This part closes a CF40 vacuum port to ISO 3669 (flanges 70 mm across and 12.7 mm thick, six M6 bolts on 58.7 mm, copper gasket 48.1 mm across, knife edge on 41.9 mm with its tip 0.65 mm under the sealing face and a 20° flank) and carries a 304L housing, 38.1 mm outside and 35 mm inside, whose end stands 5 mm behind the sealing face and must be joined there vacuum-tight. A protective cover snaps on with six beads that reach in to a radius of 34.72 mm, 6.35 mm behind the sealing face, and helium must be able to reach the gasket's edge for leak tests. It sees 1e-8 mbar, bakes at 100 °C and a 300 N sideways knock 65.7 mm behind the sealing face; 500 are needed a year.

The joint to the 304L housing is welded, so the flange is 304L too. It is turned from bar, then drilled and grooved on the mill.

The socket is 38.3 mm, 0.2 mm over the housing, and 7.7 mm deep. Its floor steps in to a 35 mm bore, flush with the housing's inside, so the seam can be welded from the vacuum side.

The recess is 48.3 mm across and centres the gasket. The 20° flank runs down from the knife tip to a root radius of 0.75 mm, which leaves room for a cutter.

Two radial grooves, 0.7 mm deep, run from the recess wall to the rim and let helium in. They pass between bolt holes and stop short of the knife edge.

The rim groove is 0.4 mm deep. The cover's beads reach 0.25 mm into it, so they rest there without touching the bottom. The bolt holes are 6.75 mm, for M6.

The part in FreeCAD (millimetres):

```python
"""Flange."""

import math

import FreeCAD as App
import Part
from FreeCAD import Vector

FLANGE_D, FLANGE_T, FLANGE_EDGE, BREAK = 69.94, 12.7, 0.5, 0.2
BOLTS, BOLT_CIRCLE, BOLT_HOLE = 6, 58.7, 6.75
RECESS_D, RECESS_FLOOR = 48.3, 1.2
KNIFE_D, KNIFE_DEPTH, KNIFE_FLANK, KNIFE_BACK = 41.9, 0.65, 20, 70
ROOT_R = 0.75  # the flank's root, clear under the gasket's edge, keeps the cutter's radius
RECESS_DEPTH = KNIFE_DEPTH + (RECESS_D - KNIFE_D) / 2 * math.tan(math.radians(KNIFE_FLANK))
KNIFE_FOOT_D = KNIFE_D - 2 * (RECESS_FLOOR - KNIFE_DEPTH) / math.tan(math.radians(KNIFE_BACK))
RIM_GROOVE_R, RIM_GROOVE_DEPTH = 1.5, 0.4
LEAK_GROOVE_R, LEAK_GROOVE_DEPTH = 1.25, 0.7
FLANGE_BORE, SOCKET_D = 35, 38.3
SOCKET_Z = 5


def half_section(*points):
    """(diameter, z) points as (radius, z)."""
    return [Vector(d / 2, 0, z) for d, z in points]


def rims(part, d, *heights):
    """The circular edges of one diameter at the given heights."""
    return [e for e in part.Edges if isinstance(e.Curve, Part.Circle)
            and abs(2 * e.Curve.Radius - d) < 0.001
            and any(abs(e.Curve.Center.z - z) < 0.001 for z in heights)]


# the root arc is tangent to the flank and the recess wall, and stops at the recess floor
root_z = RECESS_DEPTH - ROOT_R / math.tan(math.radians(90 - KNIFE_FLANK) / 2)
root_centre = Vector(RECESS_D / 2 - ROOT_R, 0, root_z)
flank_angle = math.radians(90 + KNIFE_FLANK)
floor_angle = math.asin((RECESS_FLOOR - root_z) / ROOT_R)
root_start, root_mid, root_end = [
    root_centre + Vector(ROOT_R * math.cos(a), 0, ROOT_R * math.sin(a))
    for a in (flank_angle, (flank_angle + floor_angle) / 2, floor_angle)]

outline = half_section((RECESS_D, RECESS_FLOOR), (RECESS_D, 0), (FLANGE_D, 0), (FLANGE_D, FLANGE_T),
                       (SOCKET_D, FLANGE_T), (SOCKET_D, SOCKET_Z), (FLANGE_BORE, SOCKET_Z),
                       (FLANGE_BORE, RECESS_FLOOR), (KNIFE_FOOT_D, RECESS_FLOOR), (KNIFE_D, KNIFE_DEPTH))
lines = Part.makePolygon([root_end] + outline + [root_start])
root = Part.Arc(root_start, root_mid, root_end).toShape()
section = Part.Face(Part.Wire(lines.Edges + [root]))

flange = section.revolve(Vector(0, 0, 0), Vector(0, 0, 1), 360)
flange = flange.makeChamfer(FLANGE_EDGE, rims(flange, FLANGE_D, 0, FLANGE_T))
flange = flange.cut(Part.makeTorus(FLANGE_D / 2 + RIM_GROOVE_R - RIM_GROOVE_DEPTH, RIM_GROOVE_R,
                                   Vector(0, 0, FLANGE_T / 2)))
for i in range(BOLTS):
    a = 2 * math.pi * i / BOLTS
    centre = Vector(BOLT_CIRCLE / 2 * math.cos(a), BOLT_CIRCLE / 2 * math.sin(a), -1)
    flange = flange.cut(Part.makeCylinder(BOLT_HOLE / 2, FLANGE_T + 2, centre))
flange = flange.removeSplitter()
flange = flange.makeChamfer(BREAK, rims(flange, BOLT_HOLE, 0, FLANGE_T) + rims(flange, SOCKET_D, FLANGE_T))
for side in -1, 1:  # the leak-test grooves end at the recess wall
    start = Vector(0, side * (RECESS_D / 2 - BREAK), LEAK_GROOVE_DEPTH - LEAK_GROOVE_R)
    flange = flange.cut(Part.makeCylinder(LEAK_GROOVE_R, FLANGE_D / 2, start, Vector(0, side, 0)))

result = flange.removeSplitter()
Part.show(result)
```
